- Job: carry part of the weight of a hinged hot-plate lid, so that hinge friction can hold it at any angle.
- The shut lid weighs down with 1.7 N m and friction supplies 1.2 N m. The spring should bear 0.9 N m with the lid shut and be nearly slack at 105° open, where the lid is fitted.
- It sits round the hinge axis on an arbor of 12.5 mm diameter, in a slot 31 mm wide.
- Seats, lid shut: the slot's floor 9.1 mm below the axis, and the lid bracket's underside 9.1 mm above it, from 7 to 15 mm ahead. The upper seat turns with the lid.
- The walls of tray and lid stand 15 mm ahead of the axis.
- It works at up to about 120 °C for 87,500 openings.
- 300 are needed a year.

A torsion spring fits round the axis and loses moment as the lid rises, much as the lid's own weight does. I coil it from 2.2 mm stainless 301 wire and passivate it. Plain carbon spring wire would be at its temperature limit at 120 °C.

- **Rate:** with the lid shut, 10.5 coils of 16 mm mean diameter, wound up 125°. That gives 190,000 × 2.2⁴ × 2.18 / (64 × 16 × 10.5) = 900 N mm. At 105° open, 20° of wind remains, about 0.14 N m.
- **Stress:** 32 × 900 / (π × 2.2³) = 860 MPa, or about 960 MPa with the curvature of the coil. Life is still to be tested.
- **Half coil:** with the lid shut, it puts both legs forward, one below the axis and one above, each flat on its seat.
- **Legs:** 14 mm long, 1 mm short of the walls.
- **Free shape:** the model shows the spring wound up, so it must not be coiled to the model. Free, it has 125° less: 10.15 coils of 16.5 mm mean diameter at 2.69 mm pitch, with the upper leg turned back 125° from the lower one.
- **Room:** the coils tighten as the lid shuts and still clear the arbor by 0.65 mm all round. A 2.6 mm pitch leaves 0.4 mm between them, and the body is 29.5 mm long in the 31 mm slot.

The model, in build123d:

```python
"""Lid spring, drawn wound up 125 degrees, as with the lid shut; this is not its free shape.

Winds tighter as the lid shuts. The hinge axis is Z, ahead is -Y and up is -X.
"""

from build123d import *

WIRE = 2.2
COIL_R = 8
COIL_PITCH = 2.6
COILS = 10.5
LEG = 14

half = Helix(COIL_PITCH, COIL_PITCH / 2, COIL_R).edge()
coil = Wire([Pos(Z=k * COIL_PITCH / 2) * Rot(Z=180 * k) * half for k in range(int(2 * COILS))])
with BuildPart() as spring:
    with BuildSketch(Plane.XZ), Locations((COIL_R, 0)):
        Circle(WIRE / 2)
    sweep(path=coil, is_frenet=True)
    extrude(spring.faces().filter_by(Plane.XZ), LEG)

result = spring.part
```
